Fingers guide 6 mm patch cords into a rack channel, and their ends are the pivots of its cover. Design one piece with two fingers, 44 mm apart, in a row at 88 mm pitch. Datum: the panel's front face (forward) and the row's outer limit (inward).

- Panel flange: steel, 2.14 mm coated, nominal faces 4.5 and 6.5 mm inward, front edge 22 mm forward. Holes 11.4 × 4.6 mm, centred 8.5 mm forward, one behind each finger.
- Pivot: 6 mm round, axis 100.5 forward, 5 inward. Flats: 0.75 deep facing outward; 0.2 deep facing 68° from rearward toward the channel.
- Between pivots: 5 mm gap for a key. A lug needs the channel side free, from 0.5 mm past the axis, for 3 mm at each end.
- Loads: 22 N up or down per fingertip; cover clips pull forward with 15 N.
- Replaceable from the front; UL 94 V-0; indoors.
- 200,000 a year.

Two hundred thousand rounded, hollow pieces a year point to injection moulding, in flame-retardant PC-ABS.

The module slides onto the flange. A 4.5 mm skin lies outside it and a tongue behind each finger lies inside, with crush ribs that take up the play. A catch on the tongue has a square front face, so a forward pull can't cam it out. A window in the skin lets the mould form the catch without slides, and a screwdriver reach it. The window lies 5 to 23 mm in front of the panel, so next to a flat-fronted unit a module can be replaced in a full rack, once the cover and cords are off. But a neighbour that stands out as far, such as a second cable manager, is only about 0.8 mm away and bars the screwdriver. Then the rack screws must come out too, and the panel is drawn out forward first.

At the flange's front edge, 22 N × 78.5 mm gives 1,727 N mm. The tongue's root, 16 × 4.8 mm, takes an inward push at 28 MPa, and two gussets lead the load into the finger. The material yields at about 55 MPa.

Each finger tapers from 26 to 8 mm, leaving wide slots for cords, and ends in the pivot bar. It is hollow toward the channel with 2.5 mm walls. Outer edges have radii of 2.5 mm, and 1 mm on the channel side.

The part in FreeCAD (millimetres):

```python
"""Finger module."""

from math import cos, radians, sin, sqrt, tan
import FreeCAD as App
import Part
from FreeCAD import Vector

PANEL_T = 2
PLAY = 0.2
PITCH = 44
SEAM = 0.5
WALL, SKIN, DRAFT, RIM_R = 2.5, 4.5, 1, 1  # the skin lies on the flange and carries the fingers' outward load
ROOT_Y, ROOT_W, ROOT_H, ROOT_R = -27, 26, 11.5, 5
ROOT_T, SEAT_R = 4, 1  # root wall, and the radius where the skin leaves it
STEM_Y, STEM_W, STEM_H = -55, 8, 7.5
STEM_RISE = 1  # toward the channel, so that a loaded finger stays in its own rack unit
NOSE_Y, HEAD_W, BLEND_R = -95, 18, 6
PIVOT_Y, PIVOT_Z, BAR_D, BAR_L = -100.5, 5, 6, 33
TIP_GAP, TIP_R, TIP_Z = 5, 2, 0.5  # the outer half of each bar runs on as a tip: it keeps the cords in, and the open cover on
BAR_FLAT, CAM_R = 0.75, 2  # a bead on the cover's clip rests on this outer flat when the cover is shut, and leaves it over a broad radius
DETENT_ANGLE, DETENT_FLAT = 68, 0.2  # the bead drops onto this flat when the cover is open
FLOOR_R = 0.7  # in the hollow fingers
GUSSET_T, GUSSET_L, GUSSET_PITCH = 1.6, 11, 9  # in the hollow root, in front of the tongue
WINDOW_W, WINDOW_L, WINDOW_R, SHUT_OFF = 19, 18, 2, 3
TONGUE_Y, TONGUE_W, TONGUE_R = -6, 16, 1.2  # lies under the window, on the flange's inner face
RIB_W, RIB_PITCH, RIB_LEAD = 1, 14, 0.6  # crush ribs on the tongue reach the bare steel, so they grip by the thickness of its coat
CATCH_Y, CATCH_W, CATCH_L, CATCH_H, CATCH_LAND = -10.5, 10, 4, 1, 0.5  # barb on the tongue
CLIP_R = 0.5
SEAT_Y = ROOT_Y + ROOT_T  # the root wall's rear face
TONGUE_Z = SKIN + PANEL_T + PLAY
NOSE_DROP = PIVOT_Z - BAR_D / 2 + BAR_FLAT + 0.1  # the stem ends just inside the cross bar


def finger_plan(root_r, blend_r, inset=0):
    """One finger seen from outside, from the root wall to the pivot."""
    half = [(ROOT_W / 2, ROOT_Y, root_r), (STEM_W / 2, STEM_Y, blend_r),
            (STEM_W / 2, NOSE_Y, blend_r), (HEAD_W / 2, PIVOT_Y, 0)]
    return [(inset - x, y, r) for x, y, r in half] + [(x - inset, y, r) for x, y, r in reversed(half)]


def grown(corners, amount):
    """A counter-clockwise outline with its sides moved outward, its radii kept concentric and its sharp corners kept sharp."""
    points = [Vector(x, y, 0) for x, y, _ in corners]
    moved = []
    for before, point, after, corner in zip(points[-1:] + points[:-1], points, points[1:] + points[:1], corners):
        u, v = (point - before).normalize(), (after - point).normalize()
        turn = u.cross(v).z
        point = point + (u - v) * (amount / turn)
        radius = corner[2]
        if radius:
            radius += amount if turn > 0 else -amount
        moved.append((point.x, point.y, radius))
    return moved


def outline(corners, z=0):
    """A closed wire around corners given as x, y and radius."""
    points = [Vector(x, y, z) for x, y, _ in corners]
    stops = []
    for before, point, after, corner in zip(points[-1:] + points[:-1], points, points[1:] + points[:1], corners):
        radius = corner[2]
        if not radius:
            stops.append([point])
            continue
        u, v = (before - point).normalize(), (after - point).normalize()
        half = u.getAngle(v) / 2
        reach = radius / tan(half)
        middle = point + (u + v).normalize() * (radius / sin(half) - radius)
        stops.append([point + u * reach, middle, point + v * reach])
    edges = []
    for here, there in zip(stops, stops[1:] + stops[:1]):
        if len(here) == 3:
            edges.append(Part.Arc(*here).toShape())
        edges.append(Part.LineSegment(here[-1], there[0]).toShape())
    return Part.Wire(edges)


def drafted(corners, z, height, taper):
    """A prism that stands on z and narrows upward by the taper angle."""
    top = grown(corners, -height * tan(radians(taper)))
    return Part.makeLoft([outline(corners, z), outline(top, z + height)], True, True)


def across(corners, reach):
    """A profile drawn in y and z, extruded both ways along x."""
    face = Part.Face(outline(corners)).rotated(Vector(0, 0, 0), Vector(1, 1, 1), 120)
    return face.translated(Vector(-reach, 0, 0)).extrude(Vector(2 * reach, 0, 0))


def direction(edge):
    """The tangent halfway along an edge."""
    return edge.tangentAt((edge.FirstParameter + edge.LastParameter) / 2)


def wall_edges(body):
    """All edges of the upright faces between the root wall and the pivot."""
    walls = []
    for face in body.Faces:
        u0, u1, v0, v1 = face.ParameterRange
        upright = abs(face.normalAt((u0 + u1) / 2, (v0 + v1) / 2).z) < 0.1
        if upright and PIVOT_Y + 1 < face.CenterOfMass.y < ROOT_Y + 0.5:
            walls.append(face)
    return Part.Compound(walls).Edges


def module_side():
    """The module seen from its end: a skin on the flange, the root wall, and fingers that dip to the cross bar."""
    tip, lean = PIVOT_Y - BAR_D, (ROOT_H - SKIN) * tan(radians(DRAFT))
    tip_drop = NOSE_DROP + BAR_D * (NOSE_DROP - STEM_RISE) / (NOSE_Y - PIVOT_Y)
    return across(
        [(0, 0, 0), (0, SKIN, 0), (SEAT_Y, SKIN, SEAT_R), (SEAT_Y - lean, ROOT_H, 0),
         (ROOT_Y - BLEND_R, ROOT_H, BLEND_R), (STEM_Y, STEM_H, BLEND_R),
         (tip, STEM_H, 0), (tip, tip_drop, 0),
         (NOSE_Y, STEM_RISE, BLEND_R), (STEM_Y, 0, BLEND_R)],
        PITCH,
    )


def hollow():
    """The room inside one finger, open toward the channel."""
    room = drafted(finger_plan(0, BLEND_R + WALL, WALL), WALL, ROOT_H + WALL, -DRAFT)
    room = room.common(module_side().translated(Vector(0, 0, WALL))).removeSplitter()
    edges = [
        e for e in wall_edges(room)
        if e.CenterOfMass.z < NOSE_DROP + WALL + 0.1
        or (e.CenterOfMass.y > ROOT_Y - 1 and abs(direction(e).z) > 0.9)
    ]
    room = room.makeFillet(FLOOR_R, edges)

    # the floor levels off at the pivot
    floor, back = WALL + NOSE_DROP, 2
    x = HEAD_W / 2 - WALL
    neck = x - back * (HEAD_W - STEM_W) / 2 / (NOSE_Y - PIVOT_Y)
    plan = [(-neck, PIVOT_Y + back, 0), (-x, PIVOT_Y, 0), (x, PIVOT_Y, 0), (neck, PIVOT_Y + back, 0)]
    end = drafted(grown(plan, NOSE_DROP * tan(radians(DRAFT))), floor, STEM_H - NOSE_DROP, -DRAFT)
    end = end.makeFillet(
        FLOOR_R,
        [e for e in end.Edges if abs(e.CenterOfMass.z - floor) < 0.01 and abs(direction(e).y) > 0.1],
    )
    return room.fuse(end).removeSplitter()


def gussets():
    """Two ribs that lead the tongue's load from the root wall into the finger."""
    back, toe = ROOT_Y + WALL / 2, ROOT_Y - GUSSET_L
    slope = across([(ROOT_Y - WALL, ROOT_H, 0), (toe, ROOT_H, 0), (toe, WALL + RIM_R, 0)], GUSSET_PITCH)
    x = GUSSET_T / 2
    gusset = drafted(
        [(-x, toe, 0), (x, toe, 0), (x, back, 0), (-x, back, 0)], WALL / 2, ROOT_H - WALL / 2, DRAFT / 2
    ).cut(slope)
    return [gusset.translated(Vector(side * GUSSET_PITCH / 2, 0, 0)) for side in (-1, 1)]


def window():
    """The opening in the skin through which the mould forms one tongue, and the radius at its root."""
    lean = TONGUE_Z * tan(radians(SHUT_OFF))
    side = across(
        [(SEAT_Y, 0, 0), (SEAT_Y + WINDOW_L, 0, 0), (SEAT_Y + WINDOW_L, TONGUE_Z, 0),
         (SEAT_Y + lean, TONGUE_Z, TONGUE_R)],
        WINDOW_W,
    )
    x = WINDOW_W / 2
    plan = [(-x, SEAT_Y, WINDOW_R), (x, SEAT_Y, WINDOW_R),
            (x, SEAT_Y + WINDOW_L, WINDOW_R), (-x, SEAT_Y + WINDOW_L, WINDOW_R)]
    return drafted(plan, 0, TONGUE_Z, SHUT_OFF).common(side)


def tongue():
    """Lies on the flange's inner face. It is thickest at its root, where it carries the finger, and has a catch near its tip."""
    root = SEAT_Y - 0.1
    x, foot = TONGUE_W / 2, TONGUE_W / 2 + 1.5 * TONGUE_R
    plan = [(-foot, root - SEAT_R, 0), (foot, root - SEAT_R, 0), (foot, root, 0), (x, root, TONGUE_R),
            (x, TONGUE_Y, 0), (-x, TONGUE_Y, 0), (-x, root, TONGUE_R), (-foot, root, 0)]
    slope = across(
        [(SEAT_Y + TONGUE_R, ROOT_H, 0), (TONGUE_Y, TONGUE_Z + WALL, 0), (TONGUE_Y, ROOT_H, 0)], TONGUE_W
    )
    catch = across(
        [(0, 0, 0), (0, -CATCH_H, 0), (CATCH_LAND, -CATCH_H, 0), (CATCH_L, 0, 0)], CATCH_W / 2
    ).translated(Vector(0, CATCH_Y, TONGUE_Z))
    spring = drafted(plan, WALL, ROOT_H - WALL, DRAFT).cut(slope).cut(window()).fuse(catch)
    rib = across(
        [(root, 0, 0), (root, -PLAY, 0), (CATCH_Y + CATCH_L - RIB_LEAD, -PLAY, 0), (CATCH_Y + CATCH_L, 0, 0)],
        RIB_W / 2,
    )
    for rib_x in (-RIB_PITCH / 2, RIB_PITCH / 2):
        spring = spring.fuse(rib.translated(Vector(rib_x, 0, TONGUE_Z)))
    return spring.removeSplitter()


def cross_bar():
    """Pivot of the cover: a cam with two flats for the bead on the cover's clip, and a tip at each end."""
    radius, bar_length = BAR_D / 2, PITCH - TIP_GAP
    bar = Part.makeCylinder(radius, bar_length, Vector(0, 0, -bar_length / 2))
    bar = bar.makeFillet(TIP_R, [e for e in bar.Edges if isinstance(e.Curve, Part.Circle)])
    bar = bar.rotated(Vector(0, 0, 0), Vector(0, 1, 0), 90)
    for x in (-(BAR_L + BAR_D) / 2, (BAR_L + BAR_D) / 2):
        clip = Part.makeBox(BAR_D, 2 * BAR_D, BAR_D, Vector(x - BAR_D / 2, -BAR_D, TIP_Z))
        clip = clip.makeFillet(CLIP_R, [e for e in clip.Edges if abs(direction(e).y) > 0.9])
        bar = bar.cut(clip)
    bar = bar.makeFillet(
        TIP_Z,
        [e for e in bar.Edges
         if abs(e.CenterOfMass.z - TIP_Z) < 0.01 and abs(e.CenterOfMass.x) > BAR_L / 2 + CLIP_R + 0.1],
    )

    # each flat has a sharp end and an end that leaves over the broad radius
    flats = []
    for angle, depth, side in ((-90, BAR_FLAT, 1), (DETENT_ANGLE, DETENT_FLAT, -1)):
        a = radians(angle)
        out, along = Vector(0, cos(a), sin(a)), Vector(0, -sin(a), cos(a)) * side
        height = radius - depth
        center = out * (height - CAM_R) + along * sqrt((radius - CAM_R) ** 2 - (height - CAM_R) ** 2)
        sharp = out * height - along * sqrt(radius ** 2 - height ** 2)
        start, end = center + out * CAM_R, center * (radius / (radius - CAM_R))
        middle = center + (start + end - center * 2).normalize() * CAM_R
        flats.append((sharp, start, middle, end))
    (sharp_1, start_1, middle_1, end_1), (sharp_2, start_2, middle_2, end_2) = flats
    cam = Part.Wire([
        Part.LineSegment(sharp_1, start_1).toShape(),
        Part.Arc(start_1, middle_1, end_1).toShape(),
        Part.Arc(end_1, Vector(0, radius, 0), end_2).toShape(),
        Part.Arc(end_2, middle_2, start_2).toShape(),
        Part.LineSegment(start_2, sharp_2).toShape(),
        Part.Arc(sharp_2, Vector(0, -radius, 0), sharp_1).toShape(),
    ])
    cam = Part.Face(cam).translated(Vector(-PITCH, 0, 0)).extrude(Vector(2 * PITCH, 0, 0))
    return bar.common(cam)


def flank_edges(body):
    """The long edges of the fingers' flanks and of the root wall between them."""
    return [e for e in wall_edges(body) if abs(direction(e).z) < 0.5]


length = 2 * PITCH - SEAM

# root band and two fingers
plan = [
    (-length / 2, 0, 0),
    (-length / 2, ROOT_Y, 0),
    *[(x - PITCH / 2, y, r) for x, y, r in finger_plan(ROOT_R, BLEND_R)],
    *[(x + PITCH / 2, y, r) for x, y, r in finger_plan(ROOT_R, BLEND_R)],
    (length / 2, ROOT_Y, 0),
    (length / 2, 0, 0),
]
module = drafted(plan, 0, ROOT_H, DRAFT).common(module_side())

# round the edges that cords touch
module = module.makeFillet(WALL, [e for e in flank_edges(module) if e.CenterOfMass.z < PIVOT_Z])
module = module.makeFillet(RIM_R, [e for e in flank_edges(module) if e.CenterOfMass.z > STEM_H - 0.1])

# cross bars: they keep the cords in, and are the pivots of the cover
bar, room, opening, ribs, spring = cross_bar(), hollow(), window(), gussets(), tongue()
for x in (-PITCH / 2, PITCH / 2):
    module = module.fuse(bar.translated(Vector(x, PIVOT_Y, PIVOT_Z)))
    module = module.cut(room.translated(Vector(x, 0, 0)))
    module = module.cut(opening.translated(Vector(x, 0, 0)))
    for rib in ribs:
        module = module.fuse(rib.translated(Vector(x, 0, 0)))
    module = module.fuse(spring.translated(Vector(x, 0, 0))).removeSplitter()

result = module
Part.show(result)
```
